Cover for a robot vacuum's left drive wheel: it hinges the wheel's arm, anchors its spring and stops it. Datum: floor below the axle, on the robot's centreline; x left, y forward, z up.

- Raised arm with tyre: x 105.8 to 148.1, y −35 to 67.5, z up to 70. It swings down 25° on a 4 × 50 pin at y 63, z 18.
- Its 24.4 mm motor (y 46, z 53) reaches inward to x 93.
- Its peg (x 124 to 131, y 62) rises to z 73.2.
- Its boss stops at x 134, y −10, z 59.1, with up to 15 N.
- Spring: 7 mm thick, x 143.8, z 70.6, y −28 to 41, pulling 10 N on the arm's lug (to y 51, z 74).
- Microswitch: seat at z 68.8, y 31.6; 1.8 mm screw at x 124.5, locating hole at x 118.
- Chassis: floor at z 12.2; 2.9 mm screws from below in cones (z 14.4) at x/y 156.3/−14, 97.5/−25, 131/77.
- Deck above: z 75.8.

200,000 yearly.

The arm needs a box that is open below, so this is one ABS moulding that draws downward, with walls of 2.2 mm and a 2 mm roof at z 71.2. That leaves 1.2 mm over the raised tyre.

Both side walls have 3.97 mm bores that grip the pivot pin. These lie across the draw, so each needs a slide in the mould. The inner wall is open from y 19 to 59, because the motor swings back as the arm drops; this opening runs down to the foot, so it needs no slide. The spring stands higher than the roof's underside, so it lies in a slot through the roof, with a 2.4 mm hole behind for its hook. A small blister gives the peg room.

A rib of 8 × 2 mm hangs from the roof and meets the arm's boss: 15 N on 16 mm² is about 1 MPa. Two bosses seat the switch, one with a pilot hole and one with a peg.

Three screw bosses with tapered ends drop into the chassis' cones, which place the housing before the screws go in. Ribs tie them to the walls.

The model, in build123d:

```python
"""Left wheel housing. Here x counts to the right: the right housing is drawn first, then mirrored to negative x."""

import functools
import math
from build123d import *

WALL, THIN = 2.2, 1.8
DRAFT = 0.6  # degrees, on all that is deeper than 3 along the pull
LEAN = math.tan(math.radians(DRAFT))
COVE = 1
THIN_COVE = 0.8
FLOOR = 10  # underside of the chassis
PAN = FLOOR + WALL
DECK = 78
CEILING = DECK - WALL
PILOT = 2.3
BOSS = 6.4
SMALL_BOSS = 5
PRESS = 0.03
TINY_PILOT = 1.4
TINY_BOSS = 4.4
CUP_TOP = PAN + 3
CUP_NEST = CUP_TOP - 0.8
SWITCH_HINGE, SWITCH_REACH, SWITCH_LIFT, SWITCH_T, SWITCH_PITCH, SWITCH_PRESS = (-5.4, 5.3), 10.8, 12.5, 5.8, 6.5, 9
WHEEL_D = 70
AXLE_Z = WHEEL_D / 2
CASE_X = 129
WHEEL_MOTOR = (46, 18)
PIVOT, ARM_DROP = (63, -17), 25
CASE_DEEP = 13.8
CASE_T = 2
CASE_EARS = [(-10, 21.6), (-19, -14.4), (30, -18.6), (55, 31)]
SWITCH_PEG = (62, 36)
SWITCH_PEG_D = 4
SPRING_FRONT = 41
SPRING_REAR = -28
SPRING_X = CASE_X + CASE_DEEP + CASE_T / 2
WELL = (105.5, 148.4, -39.5, 69)  # inside of the wheel housing
HOUSING_ROOF, HOUSING_TOP, HOUSING_GATE = 71.2, CEILING - 0.6, (127, 10)  # a pad on the roof takes the sprue, whose vestige clears the deck
BLISTER, DROP_SWITCH_Z = (123, 132, 45, 65), 63  # in the roof, for the switch's peg
HOUSING_SCREWS = [(156.3, -14), (97.5, -25), (131, 77)]


def polar(radius, angle, centre=(0, 0)):
    return centre[0] + radius * math.cos(math.radians(angle)), centre[1] + radius * math.sin(math.radians(angle))


def grown(bounds, by):
    return bounds[0] - by, bounds[1] + by, bounds[2] - by, bounds[3] + by


def rect(x0, x1, y0, y1, radius=0):
    with BuildSketch() as outline:
        with Locations(((x0 + x1) / 2, (y0 + y1) / 2)):
            Rectangle(abs(x1 - x0), abs(y1 - y0))
        if radius:
            fillet(outline.vertices(), radius)
    return outline.sketch


def rects(wide, long, *spots, radius=0):
    """Rectangles about (x, y) or (x, y, angle)."""
    with BuildSketch() as outline:
        with Locations(*[Location(spot[:2], spot[2] if len(spot) > 2 else 0) for spot in spots or [(0, 0)]]):
            add(rect(-wide / 2, wide / 2, -long / 2, long / 2, radius))
    return outline.sketch


def discs(diameter, *spots):
    with BuildSketch() as outline:
        with Locations(*spots or [(0, 0)]):
            Circle(diameter / 2)
    return outline.sketch


def poly(*points, radius=0):
    area = sum(a[0] * b[1] - a[1] * b[0] for a, b in zip(points, points[1:] + points[:1]))
    with BuildSketch() as outline:
        Polygon(*(points if area > 0 else points[::-1]), align=None)
        if radius:
            fillet(outline.vertices(), radius)
    return outline.sketch


def wrapped(*circles):
    """The line of a belt round circles (centre, radius), taken anticlockwise."""
    pairs = list(zip(circles, circles[1:] + circles[:1]))
    ways = [math.degrees(math.atan2(b[1] - a[1], b[0] - a[0]) - math.acos((r - s) / math.dist(a, b))) for (a, r), (b, s) in pairs]
    with BuildLine() as line:
        for k, ((a, r), (b, s)) in enumerate(pairs):
            CenterArc(a, r, ways[k - 1], (ways[k] - ways[k - 1]) % 360)
            Line(polar(r, ways[k], a), polar(s, ways[k], b))
    return line.wire()


def hull(*circles):
    with BuildSketch() as outline:
        make_face(wrapped(*circles).edges())
    return outline.sketch


ALONG_X = Plane.YZ  # sketch x is y, sketch y is z


def prism(outline, start, end, lean=DRAFT, plane=Plane.XY):
    """The outline at start, drawn to end; its sides lean in on the way (out, if lean is negative)."""
    base, solids = plane.offset(start), []
    for face in outline.faces():
        with BuildPart() as body:
            extrude(base * face, amount=end - start, dir=plane.z_dir)
            if lean:
                sides = [f for f in body.faces() if abs(f.normal_at().dot(plane.z_dir)) < 0.01]
                draft(sides, base if end > start else base.reverse(), lean)
        solids += body.solids()
    return Part(solids)


def pad(outline, start, end, lean=DRAFT, plane=Plane.XY):
    add(prism(outline, start, end, lean, plane))


def cut(outline, start, end, lean=DRAFT, plane=Plane.XY):
    add(prism(outline, start, end, lean, plane), mode=Mode.SUBTRACT)


def inside_corners(part, *heights):
    """The edges along which two faces meet in a sharp inside corner; with heights, only those that lie level there."""
    owners, corners = {}, ShapeList()
    for face in part.faces():
        for edge in face.edges():
            owners.setdefault(edge, []).append(face)
    for edge, faces in owners.items():
        if not heights or any(all(abs((edge @ t).Z - z) < 0.01 for t in (0, 0.5, 1)) for z in heights):
            first, second = [face.normal_at(edge @ 0.5) for face in (faces[0], faces[-1])]
            if first.cross(second).dot(edge % 0.5) < -0.5:
                corners.append(edge)
    return corners


def hollow(outline, start, end, radius=COVE, lean=DRAFT, plane=Plane.XY):
    """A prism whose far edges are rounded: the room in a pocket, or the outside of a box."""
    with BuildPart() as body:
        pad(outline, start, end, lean, plane)
        fillet(body.edges().group_by(Axis(plane.origin, plane.z_dir * (end - start)))[-1], radius)
    return body.part


def coved(walls, level, radius=COVE):
    """Walls that stand on, or hang from, the height given, with a fillet all round their roots."""
    box = walls.bounding_box()
    ground = prism(rect(*grown((box.min.X, box.max.X, box.min.Y, box.max.Y), 3 * radius)), level, 2 * level - box.center().Z, 0)
    with BuildPart() as body:
        add(ground)
        add(walls)
        fillet(inside_corners(body.part, level), radius)
        add(ground, mode=Mode.SUBTRACT)
    return body.part


def rooted(outline, start, end, radius=COVE, lean=DRAFT):
    """A wall, rib or boss with a fillet all round its root."""
    return coved(prism(outline, start, end, lean), start, radius)


def turned(*points, centre=(0, 0)):
    """A ring or disc about an upright axis, from its section (radius, height)."""
    with BuildPart() as ring:
        revolve(Plane(origin=(*centre, 0), x_dir=(1, 0, 0), z_dir=(0, -1, 0)) * poly(*points), Axis((*centre, 0), (0, 0, 1)))
    return ring.part


def pilots(spots, mouth, bottom, diameter=PILOT):
    """Holes for thread-forming screws, with a lead-in."""
    way = math.copysign(1, bottom - mouth)
    with Locations(*spots):
        add(turned((0, mouth), (diameter / 2 + 0.3, mouth), (diameter / 2, mouth + 0.3 * way), (diameter / 2 - abs(bottom - mouth) * LEAN, bottom), (0, bottom)), mode=Mode.SUBTRACT)


def swung(point, about, angle):
    """A point of a side view, turned anticlockwise."""
    return polar(math.dist(point, about), math.degrees(math.atan2(point[1] - about[1], point[0] - about[0])) + angle, about)


def lever_tip(pressed):
    """Where the tip of a microswitch's lever stands, from the middle of its holes."""
    return polar(0.15, SWITCH_LIFT - pressed + 90, polar(SWITCH_REACH, SWITCH_LIFT - pressed, SWITCH_HINGE))


def switch_holes(spot):
    """A microswitch's two holes: one for a screw, one for a peg."""
    return [(spot[0] + way * SWITCH_PITCH / 2, spot[1]) for way in (1, -1)]


DROP_SWITCH = (CASE_X - 7.7, swung(SWITCH_PEG, PIVOT, ARM_DROP)[0] - SWITCH_PEG_D / 2 - lever_tip(SWITCH_PRESS)[1])  # pressed in the last 2 degrees of the drop


@functools.cache
def make_right_wheel_housing():
    x0, x1, y0, y1 = WELL
    outside, roof = rect(*grown(WELL, WALL), 4.2), HOUSING_ROOF + 2
    pivot = (PIVOT[0], AXLE_Z + PIVOT[1])
    behind = swung((WHEEL_MOTOR[0], AXLE_Z + WHEEL_MOTOR[1]), pivot, ARM_DROP)[0] - 13.5
    with BuildPart() as housing:
        pad(outside, CUP_TOP, roof)
        fillet(housing.edges().group_by(Axis.Z)[-1], 2.4)
        pad(outside, PAN, CUP_TOP, 0)
        for x, y in HOUSING_SCREWS:
            near = (min(max(x, x0), x1), min(max(y, y0), y1))
            pad(hull(((x, y), 0.9), (near, 0.9)), CUP_TOP, CUP_TOP + 9)
        pad(discs(BOSS, *HOUSING_SCREWS), CUP_TOP, CUP_TOP + 9)
        pad(discs(BOSS, *HOUSING_SCREWS), CUP_TOP, CUP_NEST, 10)  # nest in the chassis' cones
        pilots(HOUSING_SCREWS, CUP_NEST, CUP_TOP + 9)
        add(hollow(rect(*WELL, 2), PAN, HOUSING_ROOF, THIN_COVE), mode=Mode.SUBTRACT)
        pad(rect(*grown(BLISTER, THIN), 3), roof, HOUSING_TOP, 0)
        cut(rect(*BLISTER, 1.2), HOUSING_ROOF, HOUSING_TOP - 1.5, 0)
        cut(rect(x0 - 5, x0 + 2, behind, WHEEL_MOTOR[0] + 13), PAN, HOUSING_ROOF - 1)  # the motor swings here
        cut(rect(SPRING_X - 4.1, SPRING_X + 3.8, SPRING_REAR, SPRING_FRONT + 12), HOUSING_ROOF - THIN_COVE, roof, 0)
        cut(discs(2.4, (SPRING_X, SPRING_REAR - 3.2)), HOUSING_ROOF, roof, 0)
        add(rooted(rects(8, 2, (CASE_X + 5, CASE_EARS[0][0])), HOUSING_ROOF, AXLE_Z + CASE_EARS[0][1] + SMALL_BOSS / 2, THIN_COVE))  # carries the robot's weight
        (screw, peg), seat = switch_holes(DROP_SWITCH), DROP_SWITCH_Z + SWITCH_T
        pad(discs(TINY_BOSS, screw, peg), HOUSING_ROOF, seat, 0)
        pad(discs(1.9, peg), seat, seat - 3, 0)
        pad(discs(TINY_BOSS, screw, HOUSING_GATE), roof, HOUSING_TOP, 0)
        pilots([screw], seat, HOUSING_TOP, TINY_PILOT)
        cut(discs(4 - PRESS, pivot), x0 - 4, x1 + 4, 0, ALONG_X)
    return housing.part


piece = make_right_wheel_housing()

with BuildPart() as image:
    mirror(piece, about=Plane.YZ)

result = image.part
```
